A light arm swings through 40° to tip plastic tubes. It consists of a lower beam and an upper bar, held apart by three identical posts so that they work together as a ladder. This task is the post.

- Datum: the beam's top face. The beam is 21 mm wide and 12 mm thick.
- The bar's underside is 28 mm above the datum. The bar is 18 mm wide and 18 mm high, and nothing may stand out past its sides.
- Post centres are 110 and 112 mm apart along the arm.
- A sensor case stands on the beam between two posts; its end is 12 mm from the nearer post's centre.
- A knocker at the arm's tail strikes with 39 N. This puts about 100 N along the arm on each end of a post, in either direction.
- The bar must come off for service.
- Quantity: 180 a year.

The post must keep two faces 28 mm apart and resist rocking, so its length along the arm matters most. The sensor case allows 12 mm from the centre. I take 10 mm, which makes the post 20 mm long and leaves 2 mm free. Across the arm it is 18 mm, level with the bar.

One M4 screw passes down through the bar and the post into the beam, so the post has only a plain 4.5 mm hole and the bar lifts off with three screws. The 100 N at a height of 14 mm rocks the post with 1.4 N m. A screw tightened to 2 kN, 10 mm from the edge, resists 20 N m.

It is milled from 6061 aluminium, light on a swinging arm, and anodised. Both end faces are machined, because three posts of unequal height would bend the bar. The upright corners have a 1.5 mm radius.

The part in build123d (millimetres):

```python
"""Arm post."""

import math
from functools import cache
from build123d import *

TOP_BAR = (18, 18)
ARM_POST = (20, 28)
CLEARANCE = {2.5: 2.9, 3: 3.4, 4: 4.5, 5: 5.5, 6: 6.6, 8: 9}
RIGHT = Vector(1, 0, 0)
UP = Vector(0, 0, 1)
CUT = Mode.SUBTRACT


def facing(point, way):
    """A place whose z points along way; where that is level, its y points up."""
    way = Vector(way).normalized()
    return Plane(point, x_dir=RIGHT if abs(way.Z) > 0.999 else UP.cross(way), z_dir=way).location


def span(size, middle=0):
    return middle - size / 2, middle + size / 2


def outline(*corners):
    """A closed sketch through corners (u, v), rounded where a corner is (u, v, radius)."""
    marks = []
    for before, corner, after in zip(corners[-1:] + corners[:-1], corners, corners[1:] + corners[:1]):
        point = Vector(corner[:2])
        if len(corner) == 2:
            marks.append([point])
            continue
        back, on = (Vector(before[:2]) - point).normalized(), (Vector(after[:2]) - point).normalized()
        half, radius = math.radians(back.get_angle(on)) / 2, corner[2]
        reach, rise = radius / math.tan(half), radius / math.sin(half) - radius
        marks.append([point + back * reach, point + (back + on).normalized() * rise, point + on * reach])
    return lines_and_arcs(marks)


def lines_and_arcs(marks):
    """A closed sketch through corners [point] and arcs [start, middle, end], joined by straight lines."""
    with BuildSketch() as sketch:
        with BuildLine():
            for mark, following in zip(marks, marks[1:] + marks[:1]):
                if len(mark) == 3:
                    ThreePointArc(*mark)
                if (Vector(following[0]) - Vector(mark[-1])).length > 1e-6:
                    Line(mark[-1], following[0])
        make_face()
    return sketch.sketch


def rectangle(us, vs, radius=0):
    corner = (radius,) if radius else ()
    return outline((us[0], vs[0], *corner), (us[1], vs[0], *corner), (us[1], vs[1], *corner), (us[0], vs[1], *corner))


def prism(sketch, axis, limits, mode=Mode.ADD):
    """Extrudes a sketch between two limits along X (sketch in y, z), Y (in x, z) or Z (in x, y)."""
    low, high = sorted(limits)
    plane = {"X": Plane.YZ.offset(low), "Y": Plane.XZ.offset(-high), "Z": Plane.XY.offset(low)}[axis]
    extrude(plane * sketch, high - low, dir=plane.z_dir, mode=mode)


def rod(diameter, length, *points, way=UP, mode=Mode.ADD):
    with Locations(*[facing(point, way) for point in points or [(0, 0, 0)]]):
        Cylinder(diameter / 2, length, align=(Align.CENTER, Align.CENTER, Align.MIN), mode=mode)


def bore(diameter, depth, *points, way=UP):
    rod(diameter, depth, *points, way=way, mode=CUT)


@cache
def make_arm_post():  # its origin is under its foot
    with BuildPart() as post:
        prism(rectangle(span(ARM_POST[0]), span(TOP_BAR[0]), 1.5), "Z", (0, ARM_POST[1]))
        bore(CLEARANCE[4], ARM_POST[1])
    return post.part


result = make_arm_post()
```
